This is the body-side shell of a bath toy's left front leg. Take x outward from the body's middle, and y back and z up from the shoulder axis.

The torso's bearing faces end at x = 29.55. The shoulder hub sticks out to x = 35: 10 mm round, flats 7.4 mm apart that fall 1 degree toward the back, with a pilot for a 2.9 mm screw. Below it the torso has a curved slot, 7.6 mm wide, 17.5 mm from the axis. A forced leg must end there, one degree past its 16-degree swing: 70 N at the sole, 72 mm down, makes 290 N in the slot. Stay outside x = 24.

The outer shell meets yours on a plane through x = 42.5 at z = -25, which leans 12 degrees toward the body as it rises. The paw hangs between the shells at x = 42.5, on 2 mm pins at (y -13.5, z -24), 10 mm long, and (0, -32), 16 mm long. Its fin is 2.8 mm thick, and 5.2 mm at the second pin. The paw rocks 12 degrees, toe up, on the first pin, and the second stops it both ways in a slot of that thicker web. The paw's top lies 0.6 mm under an arc through (y -24, z -26), (-6, -39.5) and (18, -45).

The leg must not hold air in water. 100,000 a year.

With 290 N to stop, the peg comes first. It is 7 mm across and reaches in to x = 26. A 3.8 mm core from behind keeps it from sinking as it cools. The load acts about 1.8 mm from its root: 290 × 1.8 / 31 mm³ is 17 MPa, which ABS bears.

The shell is moulded ABS with a 1.5 mm wall. Its flat back lies at x = 29.8, a quarter of a millimetre off the torso, so a leg that is pushed sideways leans on the bearing faces. The hub's socket sits in a 13.6 mm boss; its flats carry the torque, and the screw only holds the shell on.

Posts of 5.2 mm hold half of each paw pin and stop 0.35 mm short of the fin on this side. A rib through the lower post guides the fin when the paw is pushed sideways.

Two 2.4 mm dowels locate the outer shell, which is cemented on. A 4 mm vent near the top, hidden against the torso, lets most of the air out. Its upper edge is at z = 16.8 and the hollow ends near 20.5, so a bubble of about 0.4 ml stays: as drawn, the leg misses the need to hold no air. The vent must move from (y -6.5, z 14.8) to (1, 18.2). Its upper edge is then at z = 20.2, level with the hollow's roof just behind the flat back, and no more than a trace of about 0.01 ml stays. There it clears the upper dowel's post by over 1 mm and leaves about 1 mm of wall above it.

The part in build123d (millimetres):

```python
"""Left front leg inner."""

import math
from functools import cache
from build123d import *

DRAFT = math.tan(math.radians(0.8))
BORE_DRAFT = math.tan(math.radians(0.6))
SKIN_DRAFT = math.tan(math.radians(1.5))  # of the sculpted shells, at their seams
GLUE_GAP = 0.05
TRACK = 42.5  # middle to paw
LEG_RAKE = {"front": 1, "rear": 6}  # at mid stroke
LARGE_CLEAR_D = 3.2
STOP_PEG = (0, -17.5)
STOP_PEG_D = 7
STOP_PEG_BORE = 3.8
STOP_PEG_X = (26, 37)
LEG_WALL, LEG_SPLAY, LEG_FLAT = 1.5, 12, 29.8
LEG_SEAM_Z = {"front": -25, "rear": -33}  # where the seam crosses the middle of the paw
LEG_LOBES = {  # thigh, shin, cuff
    "front": ((0, 1, 0, 12.5, 20.5, 22, 2.3, 2.3, 0, 2.5), (0, 0.5, -17, 12.5, 17.5, 24, 2.3, 2.2, 0, 2.5), (0, -4, -41, 15, 17, 18, 2, 2.1, 0, 2.5)),
    "rear": ((0, -1.5, -1, 20.5, 22.5, 22, 2.4, 2.4, 0, 2.5), (0, -5, -16, 16, 21.5, 22, 2.6, 2.4, 0, 2.5), (0, -5, -40, 16, 17.5, 14, 2.1, 2.1, 0, 2.5)),
}
LEG_INNER_DEPTHS = (9, 12, 13)
LEG_PEGS, DOWEL_D, DOWEL_L, POST_D = ((0, 13), (10, -17)), 2.4, 3, 3.8
LEG_VENT, LEG_VENT_D = (-6.5, 14.8), 4  # of the front legs: caught air would capsize the puppy
HAUNCH_VENT_Y, HAUNCH_VENT_W = (-9, -2), 1.4  # the slot in the seam of each rear leg
ANKLE_LINE = {"front": ((-24, -26), (-6, -39.5), (18, -45)), "rear": ((-28, -34), (-8, -41), (18, -43.5))}
ANKLE_PIN = {"front": (-13.5, -24), "rear": (-18.5, -33)}
ANKLE_PIN_D = 2
ANKLE_PIN_L = 10
ANKLE_POST_D = 5.2
FIN_T, FIN_PLAY = 2.8, 0.35
WEB_T = 5.2
CHEEK_T = 1.4
CHEEK_Z = (-40, -23)
NOTCH_TOP = {"front": -19, "rear": -31}
STOP_PIN, STOP_PIN_L = (0, -32), 16  # in the slot of the web
HUB_D = 10
HUB_FLATS = 7.4
HUB_END_X = 35


def polar(radius, angle):
    return radius * math.cos(math.radians(angle)), radius * math.sin(math.radians(angle))


@cache
def clay(lobes, half=False):
    """Blends lobes into one form, as a level that is positive inside. A half form has draft, and runs on past its seam."""
    sized = [(*lobe[:8], *polar(1, lobe[8]), min(lobe[4:6]), lobe[9]) for lobe in lobes]

    def level(x, y, z):
        total = 1e-200
        for out, cy, cz, a, b, c, plan, side, cos, sin, least, blend in sized:
            lean = 1 + SKIN_DRAFT * x / least * half
            u = max((x if half else abs(x)) - out, 0) / a
            v = abs(((y - cy) * cos + (z - cz) * sin) * lean) / b
            w = abs(((z - cz) * cos - (y - cy) * sin) * lean) / c
            total += math.exp((1 - ((u ** plan + v ** plan) ** (side / plan) + w ** side) ** (1 / side)) * least / blend)
        return math.log(total)

    return level


def touch(level, start, way, inset=0):
    """Where a line from inside a form leaves it, taken inset under the skin; and the skin's normal there."""
    (px, py, pz), (wx, wy, wz) = start, (w / math.hypot(*way) for w in way)
    at = lambda r: (px + r * wx, py + r * wy, pz + r * wz)
    near, far = 0, 128
    for _ in range(8):
        mid = (near + far) / 2
        near, far = (mid, far) if level(*at(mid)) > 0 else (near, mid)
    a, b = level(*at(near)), level(*at(far))
    x, y, z = at(near + (far - near) * a / (a - b))
    here = level(x, y, z)
    normal = Vector(here - level(x + 1e-3, y, z), here - level(x, y + 1e-3, z), here - level(x, y, z + 1e-3)).normalized()
    return Vector(x, y, z) - normal * inset, normal


def prism(corners, way):
    return Solid.extrude(Face(Wire.make_polygon(corners)), way)


def block(x, y, z):
    """A box between two values on each axis."""
    return Solid.make_box(*(abs(b - a) for a, b in (x, y, z)), Plane((min(x), min(y), min(z))))


def rod(at, d, root, tip, draft=DRAFT):
    """A round post or hole along x through at (y, z): d across at its tip, and wider toward its root."""
    plane = Plane((root, *at), (0, 0.6, 0.8), (tip - root, 0, 0))
    return Solid.make_cone(d / 2 + draft * abs(tip - root), d / 2, abs(tip - root), plane) if draft else Solid.make_cylinder(d / 2, abs(tip - root), plane)


def rib(y, z, root, tip):
    """A rib along x, between two values of y and z at its root, and thinner toward its tip."""
    ring = lambda x, less: Wire.make_polygon([(x, min(y) + less, min(z) + less), (x, max(y) - less, min(z) + less), (x, max(y) - less, max(z) - less), (x, min(y) + less, max(z) - less)])
    return Solid.make_loft([ring(root, 0), ring(tip, DRAFT * abs(tip - root))], ruled=True)


def seam_side(side=1, seam=0, splay=0):
    """All that lies on one side of a seam at x = seam, which leans in by splay as it rises."""
    lean = 200 * math.tan(math.radians(splay))
    return prism([(seam + lean, -200, -200), (seam - lean, -200, 200), (side * 200, -200, 200), (side * 200, -200, -200)], (0, 400, 0))


@cache
def dome(lobes, heart, inset=0, side=1, seam=0, splay=0, steps=40):
    """One half of a sculpted form, from its seam outward, inset under the skin."""
    level, start = clay(lobes, True), (0, *heart)
    deep, long, high = ((touch(level, start, way)[0] - Vector(start)).length for way in ((1, 0, 0), (0, -1, 0), (0, 0, 1)))
    marks = [2.3 * (k / steps - 0.5) for k in range(steps + 1)]
    net = [[touch(level, start, (deep * (1 - a * a - b * b), 2 * a * long, 2 * b * high), inset)[0] for b in marks] for a in marks]
    lean = math.tan(math.radians(splay))
    skin = Face.make_surface_from_array_of_points([[(seam + side * p.X - lean * p.Z, p.Y, p.Z) for p in row] for row in net], tol=0.03, min_deg=3, max_deg=3)
    return min(seam_side(side, seam, splay).split(skin, keep=Keep.ALL), key=lambda solid: solid.volume)


def dowel_post(at, root, seam):
    """A post up to the seam, and the dowel on it that enters the other half."""
    on = math.copysign(1, seam - root)
    return rod(at, POST_D, root, seam), rod(at, DOWEL_D - 2 * BORE_DRAFT * DOWEL_L, seam - on, seam + on * DOWEL_L, BORE_DRAFT)


def dowel_socket(at, root, seam):
    on, depth = math.copysign(1, seam - root), abs(seam - root) + 1
    return rod(at, DOWEL_D + 2, root, seam).cut(rod(at, DOWEL_D + GLUE_GAP - 2 * BORE_DRAFT * depth, seam + on, seam - on * depth, BORE_DRAFT))


def leg_seam(end, z=0):
    return TRACK + (LEG_SEAM_Z[end] - z) * math.tan(math.radians(LEG_SPLAY))


def leg_pins(end):
    """Place and length of the ankle pin and of the stop pin."""
    return (ANKLE_PIN[end], ANKLE_PIN_L), (STOP_PIN, STOP_PIN_L)


def under_ankle(end, drop=0, draft=0):
    """All that lies under the ankle's curve."""
    a, b, c = (Vector(-10, y, z - drop + 10 * draft) for y, z in ANKLE_LINE[end])
    curve = Edge.make_three_point_arc(a, b, c)
    corners = [c, c + curve.tangent_at(1) * 40, Vector(-10, 60, -130), Vector(-10, -90, -130), Vector(-10, -90, a.Z), a]
    return Solid.extrude(Face(Wire([curve, *(Edge.make_line(p, q) for p, q in zip(corners, corners[1:]))])), (90, 0, -90 * draft))


@cache
def leg_form(end, side, inset=0):
    """The outer (side 1) or inner (side -1) half of a leg, running on under the ankle. The inner one lies flat on the torso."""
    lobes = LEG_LOBES[end] if side > 0 else tuple((*lobe[:3], depth, *lobe[4:]) for lobe, depth in zip(LEG_LOBES[end], LEG_INNER_DEPTHS))
    form = dome(lobes, (-2, -18), inset, side, leg_seam(end), LEG_SPLAY)
    return form if side > 0 else form.cut(block((0, LEG_FLAT + inset), (-40, 40), (-70, 40)))


def hub_key(end):
    """The socket for the lever's flats."""
    half = HUB_FLATS / 2 - 0.03 + DRAFT * (HUB_END_X - LEG_FLAT + 2)
    flats = rib((-9, 9), (-half, half), LEG_FLAT - 2, HUB_END_X)
    return rod((0, 0), HUB_D - 0.02, LEG_FLAT - 1, HUB_END_X).intersect(flats).solids()[0].rotate(Axis.X, -LEG_RAKE[end])


def notch(end):
    return block((TRACK - FIN_T / 2 - FIN_PLAY, TRACK + FIN_T / 2 + FIN_PLAY), (-40, -12), (-60, NOTCH_TOP[end]))


def haunch_vent():
    top = touch(clay(LEG_LOBES["rear"], True), (0, sum(HAUNCH_VENT_Y) / 2, 0), (0, 0, 1))[0].Z
    seam = leg_seam("rear", top)
    return rib(HAUNCH_VENT_Y, (top - 5, top + 3), seam - 2, seam + HAUNCH_VENT_W)


@cache
def leg_half(end, side):
    root, z = TRACK + side * 22, STOP_PEG[1]
    fin, web = (TRACK + side * (thick / 2 + FIN_PLAY) for thick in (FIN_T, WEB_T))
    posts = [rod(ANKLE_PIN[end], ANKLE_POST_D, root, fin), rod(STOP_PIN, ANKLE_POST_D, root, web),
             rib((STOP_PIN[0] - CHEEK_T / 2, STOP_PIN[0] + CHEEK_T / 2), CHEEK_Z, root, web)]
    if side > 0:
        posts += [dowel_socket(at, root, leg_seam(end, at[1])) for at in LEG_PEGS]
        dowels = []
    else:
        pairs = [dowel_post(at, root, leg_seam(end, at[1])) for at in LEG_PEGS]
        posts += [post for post, _ in pairs] + [rod((0, 0), HUB_D + 3.6, root, HUB_END_X + LEG_WALL)]
        posts += [rod(STOP_PEG, STOP_PEG_D, root, STOP_PEG_X[1]), rib((-30, 30), (z - CHEEK_T / 2, z + CHEEK_T / 2), root, STOP_PEG_X[1] - 0.5)]
        dowels = [dowel for _, dowel in pairs]
    with BuildPart() as half:
        add(leg_form(end, side))
        add(leg_form(end, side, LEG_WALL), mode=Mode.SUBTRACT)
        add([under_ankle(end), notch(end)], mode=Mode.SUBTRACT)
        for post in posts:
            add(max(post.cut(beyond_wall(end, side)).solids(), key=lambda solid: -side * solid.center().X))
        if dowels:
            add([*dowels, rod(STOP_PEG, STOP_PEG_D - 0.1, LEG_FLAT + LEG_WALL / 2, STOP_PEG_X[0])])
            chamfer(half.faces().sort_by(Axis.X)[0].edges(), 0.5)
            add([hub_key(end), rod((0, 0), LARGE_CLEAR_D, HUB_END_X - 1, HUB_END_X + 3, 0), rod(STOP_PEG, STOP_PEG_BORE, STOP_PEG_X[1] + 1, STOP_PEG_X[0] + LEG_WALL, BORE_DRAFT)], mode=Mode.SUBTRACT)
        if (end, side) == ("front", -1):
            add(rod(LEG_VENT, LEG_VENT_D, LEG_FLAT - 1, LEG_FLAT + 2, 0), mode=Mode.SUBTRACT)
        if (end, side) == ("rear", 1):
            add(haunch_vent(), mode=Mode.SUBTRACT)
        add([rod(at, ANKLE_PIN_D + 0.02, TRACK, TRACK + side * (length / 2 + 0.2), BORE_DRAFT) for at, length in leg_pins(end)], mode=Mode.SUBTRACT)
    return half.part


@cache
def beyond_wall(end, side):
    """All on one side of the leg's seam that lies outside the middle of its wall."""
    return seam_side(side, leg_seam(end), LEG_SPLAY).cut(leg_form(end, side, LEG_WALL / 2))


result = leg_half('front', -1)
```
